- Job: the bottom layer of a six-rotor drone's centre. It ties six arms together from below.
- Datum: the centre; angles from the right-hand side.
- Arms: 8 mm thick, lying on this plate every 60° from 0°. Between them their roots end in arches that reach in to radius 107. Each root has a window from radius 78 to 101, narrowing from 72 to 48 mm.
- A 2 mm metal plate lies on the arms and shares all bolts.
- M4 bolts pass on each arm's line at radius 108.5, and at radius 139, 9.5 mm to each side; also at radius 60 at 30°, 150°, 210° and 330°, and at (±88, ±42), where the battery bay hangs.
- Load: 50 N upward at radius 355 on any arm.
- Under the arms at 60°, 120°, 240° and 300° a landing leg lies flat on this plate, on the bolts at radius 139. Its foot, 142 mm from them, is pushed up with 70 N.
- Dry outdoor use; 300 a year.

The plate works with the metal plate above the arms: one is pulled while the other is pressed. At the outer bolts the moment is 50 x (355 - 139) = 10.8 N m. Over the 10.25 mm between the plates' middles that makes 1.05 kN. Even if this plate took it all on a 34 mm point, less two holes, 64 mm² would see 16 MPa. Beside the windows' inner corners it is more: 80 mm from the centre the moment is 50 x (355 - 80) = 13.8 N m, which makes 1.34 kN, and each arm has 2 x 12.3 mm of plate left there, so 61 mm² would see 22 MPa. So 2.5 mm of phenolic laminate is enough. A landing leg's 70 x 142 mm = 9.9 N m is less, and presses the plate against the arm.

The outline is a star. Its points are 34 mm wide and reach radius 150, beyond the outer bolts. Notches come in to radius 110, just outside the arms' arches. Six windows repeat those of the arm roots and save weight.

It is drilled and routed from sheet. All 26 holes are 4.2 mm, so one drill does them, and corners have a 3 mm radius that a router cutter can follow.

The model, in CadQuery:

```python
"""Lower plate."""

import math
import cadquery as cq

ARM_ANGLES = (240, 180, 120, 60, 0, 300)  # rotors 1 to 6; the odd ones turn anticlockwise
M4_CLEAR = 4.2
LOWER_T = 2.5
POINT_W, CORNER_R = 34, 3
LOWER_R = 150
NOTCH_R = 110
STANDOFF_R = 108.5
INNER_R, INNER_ANGLES = 60, (30, 150, 210, 330)  # the four bolts nearest the centre
ROOT_BOLTS = ((139, 9.5), (139, -9.5))
ROOT_WINDOW = ((78, 36), (101, 24))
PILLAR_AT = (88, 42)


def polar(radius, angle, across=0):
    """The point at that radius and angle, moved to the left of its ray by across."""
    c, s = math.cos(math.radians(angle)), math.sin(math.radians(angle))
    return radius * c - across * s, radius * s + across * c


def both_sides(points):
    """A closed outline from the points of its upper half."""
    return [*[(x, -y) for x, y in points], *reversed(points)]


def square(x, y):
    return [(i * x, j * y) for i in (-1, 1) for j in (-1, 1)]


STANDOFFS = [polar(STANDOFF_R, a) for a in ARM_ANGLES]
INNER_STANDOFFS = [polar(INNER_R, a) for a in INNER_ANGLES]
ROOT_HOLES = [polar(r, a, y) for a in ARM_ANGLES for r, y in ROOT_BOLTS]
PILLARS = square(*PILLAR_AT)


def star(point_r, notch_r):
    """Six blunt points with an arc between each two."""
    outline = cq.Workplane("XY").moveTo(*polar(point_r, 0, -POINT_W / 2))
    for a in range(0, 360, 60):
        outline = outline.lineTo(*polar(point_r, a, POINT_W / 2)).threePointArc(
            polar(notch_r, a + 30), polar(point_r, a + 60, -POINT_W / 2)
        )
    return outline.close()


plate = star(LOWER_R, NOTCH_R).extrude(LOWER_T).edges("|Z").fillet(CORNER_R)

window = (
    cq.Workplane("XY")
    .polyline(both_sides(ROOT_WINDOW))
    .close()
    .extrude(LOWER_T)
    .edges("|Z")
    .fillet(CORNER_R)
)
for angle in ARM_ANGLES:
    plate = plate.cut(window.rotate((0, 0, 0), (0, 0, 1), angle))

result = (
    plate.faces(">Z")
    .workplane(origin=(0, 0, 0))
    .pushPoints(STANDOFFS + INNER_STANDOFFS + ROOT_HOLES + PILLARS)
    .hole(M4_CLEAR)
)
```
